Needed, 6,000 a year: the motor end of a ball-screw slider. Along the shaft from the base's end face, forwards positive, it holds two 8 x 19 x 6 bearings from -5 to 7, closed by a plate with four M2.5 screws on a 25 mm circle; a 38 mm stator from -13.7 to -29.7, keyed by a 2 mm pin, round an 18 mm rotor with a 0.5 mm gap; and at -42 a 38 mm spigot. Across and up from the base's underside, the shaft is at (0, 25), the spigot's M2.5 screws at (-8, 4.8) and (±18, 37.3), the base's M3 threads at (±19, 7) and its 3 mm dowels, 3 mm proud, at (±7.75, 5.25). Ahead, inside a 40.4 mm channel, it carries a 16 mm buffer ending at 25 that takes 1 kN, side covers at height 37.8 (M3 at 15, ±13) and a strip at 40 (M3 at 4.5, ±4.5).

So many seats on one body, 6,000 times a year, make this a die casting in A380 with only fits, joint faces and holes machined. The 0.5 mm air gap rules the layout: stator seat and bearing seat are both bored from the rear in one set-up, so rotor and stator share an axis.

The bearings reach forward into a 24 mm nose that stands 19 mm into the channel, which costs the slider no length. Their seat is 11.7 mm deep for 12 mm of rings, so the plate always nips them. The nose's tip holds the buffer in a 4 mm deep seat with a groove for its bead. A slab on top carries side covers and strip.

Cored lower corners let the base screws go in from behind, with heads 5 mm from the joint. One dowel gets a round hole and the other a slot 0.5 mm longer, so two pins never fight over their spacing. The roof slopes down to 40.5 mm at the strip.

The model, in CadQuery:

```python
"""Motor housing."""

import math
import cadquery as cq

AXIS_Z = 25  # height of the screw
BASE_W = 52
PITCH = {2: 0.4, 2.5: 0.45, 3: 0.5, 4: 0.7}
CLEAR = {2: 2.2, 2.5: 2.7, 3: 3.4}
HOUSING_SCREWS = ((-19, 7), (19, 7))
DOWELS, DOWEL_D, DOWEL_L, DOWEL_DEPTH = ((-7.75, 5.25), (7.75, 5.25)), 3, 8, 5  # they locate the housing on the base
DOWEL_PRESS, DOWEL_PLAY, DOWEL_SLOT = 0.02, 0.03, 0.5  # tight in the base; a hole and a slot in the housing
TOP_Z = 40
LIP_Z = 37.8
COVER_SCREW_X, COVER_SCREW_Y = 15, 13
CLAMP_X = 4.5
CLAMP_SCREW_Y = 4.5
CLAMP_SCREW_DEPTH = 4.5
SHOULDER_X = 7
THRUST = (8, 19, 6)
PAIR_X = SHOULDER_X - 2 * THRUST[2]
PLATE_PCD = 25
PLATE_NIP = 0.3
PLATE_SCREW_DEPTH = 5.2
PLATE_SCREWS = [
    (PLATE_PCD / 2 * math.cos(math.radians(a)), AXIS_Z + PLATE_PCD / 2 * math.sin(math.radians(a)))
    for a in (45, 135, 225, 315)
]
BUFFER_D = 16
BUFFER_SEAT = 4
GROOVE_D = 17.2
GROOVE_W = 1.5
STATOR_D = 38
STATOR_X = -13.7
KEY_D = 2
KEY_X = -17
STOCK = 0.4  # left on faces that are machined
OUTER_DRAFT, NOSE_DRAFT, CORE_DRAFT, PIN_DRAFT, CAST_R = 0.8, 1.2, 1.6, 2.8, 1
HOUSING_L, MOTOR_FOOT_Z, MOTOR_TOP_Z, MOTOR_TOP_Y, MOTOR_R = 42, 0.3, 48, 21.7, 2
SLOPE_L, SLOPE_FOOT_Z, SLOPE_R = 14, 40.5, 1.2
SLOPE_WALL_Z = 41.3  # inside of the slope at the bore's floor
STATOR_SEAT_D, SPOT_D, LIP_D = 38.04, 32.5, 13
POCKET, POCKET_R, POCKET_FLOOR_X = ((23.5, 2.8), (23.2, 18), (8, 2.8)), 2.4, -5
CORNER_CORE, CORNER_CORE_D, CORNER_CORE_L = (16.3, 42.6), 6, 35
NOSE_L, NOSE_D, SLAB_Y, SLAB_Z, BOSS_D, BOSS_L = 19, 24, 16.8, 32, 6, 3.5
PAD_END_X, STRIP_PAD_Y, PAD_CORNER_R = 8.7, 8.3, 1.5
HOLDER_SCREWS = ((-8, 4.8), (-18, 37.3), (18, 37.3))
HOLDER_SCREW_DEPTH = 7
AXIS = ((0, AXIS_Z),)


def tan(degrees):
    return math.tan(math.radians(degrees))


def section(x):
    """The cross-section at x, drawn in y and z."""
    return cq.Workplane("YZ", origin=(x, 0, 0))


def level(z):
    return cq.Workplane("XY", origin=(0, 0, z))


def core_depth(size, depth):
    """How deep the tap drill goes under a thread of that depth."""
    return depth + math.copysign(1.6 * PITCH[size], depth)


def bore(plane, spots, d, depth):
    """Round holes from a workplane; a negative depth goes against its normal."""
    return plane.pushPoints(spots).circle(d / 2).extrude(depth)


def tapped(plane, spots, size, depth):
    return bore(plane, spots, size, depth).union(bore(plane, spots, size - PITCH[size], core_depth(size, depth)))


def cones(x, spots, d, end_d, length):
    """Cones along x; a negative length points to the rear."""
    way = cq.Vector(math.copysign(1, length), 0, 0)
    solids = [cq.Solid.makeCone(d / 2, end_d / 2, abs(length), cq.Vector(x, y, z), way) for y, z in spots]
    return cq.Workplane(obj=cq.Compound.makeCompound(solids))


def lead_in(x, spots, d, way, width=0.3):
    return cones(x, spots, d + 2 * width, d, way * width)


def boss(x, spots, d, length, draft):
    """A round boss, or a cored hole, that narrows along x."""
    return cones(x, spots, d, d - 2 * abs(length) * tan(draft), length)


def drafted(outline, corner_r, x, length, draft):
    """A block with rounded corners that starts at x and narrows to the front."""
    face = cq.Face.makeFromWires(outline)
    start = face.fillet2D(corner_r, face.Vertices()).outerWire()
    end = start.offset2D(-length * tan(draft), "intersection")[0].moved(cq.Location((0, 0, length)))
    block = cq.Solid.makeLoft([start, end])
    return cq.Workplane(obj=block.moved(cq.Location(section(x).plane)))


def motor_outline():
    """The section of the motor end: arched sides that narrow toward the top."""
    foot_y, lean, rise = BASE_W / 2, BASE_W / 2 - MOTOR_TOP_Y, MOTOR_TOP_Z - MOTOR_FOOT_Z
    r = (lean**2 + rise**2) / (2 * lean)  # upright at the foot
    half = math.asin(rise / r) / 2
    mid_y, mid_z = foot_y - r + r * math.cos(half), MOTOR_FOOT_Z + r * math.sin(half)
    return (
        cq.Workplane()
        .moveTo(-foot_y, MOTOR_FOOT_Z)
        .lineTo(foot_y, MOTOR_FOOT_Z)
        .threePointArc((mid_y, mid_z), (MOTOR_TOP_Y, MOTOR_TOP_Z))
        .lineTo(-MOTOR_TOP_Y, MOTOR_TOP_Z)
        .threePointArc((-mid_y, mid_z), (-foot_y, MOTOR_FOOT_Z))
        .close()
        .val()
    )


def nose_slab():
    """The slab that carries the side covers and the pad that carries the strip, as cast."""
    top = LIP_Z + STOCK + NOSE_L * tan(NOSE_DRAFT) / 2
    slab, pad = [
        drafted(
            cq.Workplane().moveTo(0, (SLAB_Z + high) / 2).rect(width, high - SLAB_Z).val(), 1, 0, length, NOSE_DRAFT
        )
        for width, high, length in (
            (2 * SLAB_Y, top, NOSE_L),
            (2 * (STRIP_PAD_Y + STOCK), TOP_Z + STOCK, PAD_END_X + STOCK),
        )
    ]
    return slab.union(pad)


def machine_nose_top(body):
    """Mills the seats of the side covers and the strip, and taps them."""
    seat = (
        level(LIP_Z)
        .moveTo(0, BASE_W / 2)
        .lineTo(2 * NOSE_L, BASE_W / 2)
        .lineTo(2 * NOSE_L, -BASE_W / 2)
        .lineTo(0, -BASE_W / 2)
        .lineTo(0, -STRIP_PAD_Y - PAD_CORNER_R)
        .tangentArcPoint((PAD_CORNER_R, -STRIP_PAD_Y), relative=False)
        .lineTo(PAD_END_X, -STRIP_PAD_Y)
        .lineTo(PAD_END_X, STRIP_PAD_Y)
        .lineTo(PAD_CORNER_R, STRIP_PAD_Y)
        .tangentArcPoint((0, STRIP_PAD_Y + PAD_CORNER_R), relative=False)
        .close()
        .extrude(TOP_Z - LIP_Z + 1)
    )
    cover_screws = [(COVER_SCREW_X, s * COVER_SCREW_Y) for s in (-1, 1)]
    clamp_screws = [(CLAMP_X, s * CLAMP_SCREW_Y) for s in (-1, 1)]
    return (
        body.cut(seat)
        .cut(level(TOP_Z).moveTo(NOSE_L, 0).rect(2 * NOSE_L, BASE_W).extrude(1))
        .cut(bore(level(LIP_Z), cover_screws, 3, -(LIP_Z - SLAB_Z + 0.5)))
        .cut(tapped(level(TOP_Z), clamp_screws, 3, -CLAMP_SCREW_DEPTH))
    )


def machine_buffer_seat(body, x):
    return (
        body.cut(bore(section(x), AXIS, BUFFER_D, -BUFFER_SEAT))
        .cut(bore(section(x - BUFFER_SEAT + GROOVE_W), AXIS, GROOVE_D, -GROOVE_W))
        .cut(lead_in(x, AXIS, BUFFER_D, -1))
    )


def machine_dowel_seats(body, x, depth):
    """A hole and a slot in the joint face at x, which faces the front."""
    d = DOWEL_D + DOWEL_PLAY
    return (
        body.cut(bore(section(x), DOWELS[:1], d, -depth))
        .cut(section(x).pushPoints(DOWELS[1:]).slot2D(DOWEL_SLOT + d, d).extrude(-depth))
        .cut(lead_in(x, DOWELS, d, -1, 0.5))
    )


def housing_casting():
    """The motor housing as it leaves the die, which parts at its rear face."""
    back, floor, lip = -HOUSING_L - STOCK, PAIR_X - STOCK, SHOULDER_X - STOCK
    rise = (MOTOR_TOP_Z - SLOPE_FOOT_Z - (HOUSING_L - SLOPE_L) * tan(OUTER_DRAFT)) / SLOPE_L

    def under_slope(x, z):
        reach = 2 * HOUSING_L
        return (
            cq.Workplane("XZ")
            .polyline(
                [
                    (x - reach, z + reach * rise),
                    (x + reach, z - reach * rise),
                    (x + reach, -reach),
                    (x - reach, -reach),
                ]
            )
            .close()
            .extrude(BASE_W, both=True)
        )

    corners = [CORNER_CORE, (-CORNER_CORE[0], CORNER_CORE[1])]
    room = (
        boss(back, AXIS, STATOR_D - STOCK, floor - back, CORE_DRAFT)
        .edges(">X")
        .fillet(CAST_R)
        .union(boss(back, corners, CORNER_CORE_D, CORNER_CORE_L, 1.8))
        .intersect(under_slope(floor, SLOPE_WALL_Z))
    )

    # cored lower corners, which take the screws to the base
    pocket = cq.Workplane().polyline(POCKET).close().val()
    core = drafted(pocket, POCKET_R, back, POCKET_FLOOR_X - back, CORE_DRAFT).faces(">X").edges().fillet(0.6)

    return (
        drafted(motor_outline(), MOTOR_R, back, -back, OUTER_DRAFT)
        .intersect(under_slope(0, SLOPE_FOOT_Z))
        .faces(cq.selectors.NearestToPointSelector((-SLOPE_L / 2, 0, (SLOPE_FOOT_Z + MOTOR_TOP_Z) / 2)))
        .edges()
        .filter(lambda e: e.Center().x < -0.1)
        .fillet(SLOPE_R)
        .union(boss(0, AXIS, NOSE_D, NOSE_L, NOSE_DRAFT))
        .union(boss(0, PLATE_SCREWS, BOSS_D, BOSS_L, PIN_DRAFT))
        .union(nose_slab())
        .cut(room)
        .cut(boss(floor, AXIS, THRUST[1] - STOCK, lip - floor, PIN_DRAFT))
        .cut(boss(NOSE_L, AXIS, LIP_D + 2 * (NOSE_L - lip) * tan(PIN_DRAFT), lip - NOSE_L, PIN_DRAFT))
        .cut(core)
        .cut(core.mirror("XZ"))
    )


floor = PAIR_X + PLATE_NIP
rear = section(-HOUSING_L)
housing = (
    housing_casting()
    .cut(rear.rect(4 * BASE_W, 4 * BASE_W).extrude(-5))
    .cut(bore(rear, AXIS, STATOR_SEAT_D, HOUSING_L + STATOR_X))
    .cut(lead_in(-HOUSING_L, AXIS, STATOR_SEAT_D, 1))
    .cut(bore(rear, AXIS, SPOT_D, HOUSING_L + floor))
    .cut(bore(section(floor), AXIS, THRUST[1], SHOULDER_X - floor))
    .cut(lead_in(floor, AXIS, THRUST[1], 1))
    .cut(tapped(section(floor), PLATE_SCREWS, 2.5, PLATE_SCREW_DEPTH))
    .cut(tapped(rear, HOLDER_SCREWS, 2.5, HOLDER_SCREW_DEPTH))
)
housing = machine_buffer_seat(housing, NOSE_L)
housing = housing.cut(bore(section(0), HOUSING_SCREWS, CLEAR[3], POCKET_FLOOR_X - 1))
housing = machine_dowel_seats(housing, 0, DOWEL_L - DOWEL_DEPTH + 0.5)
housing = housing.cut(bore(section(0), DOWELS, DOWEL_D - 0.2, -(DOWEL_L - DOWEL_DEPTH + 1.5)))
housing = housing.cut(bore(level(AXIS_Z), [(KEY_X, 0)], KEY_D - DOWEL_PRESS, -AXIS_Z))
housing = machine_nose_top(housing)

result = housing
```
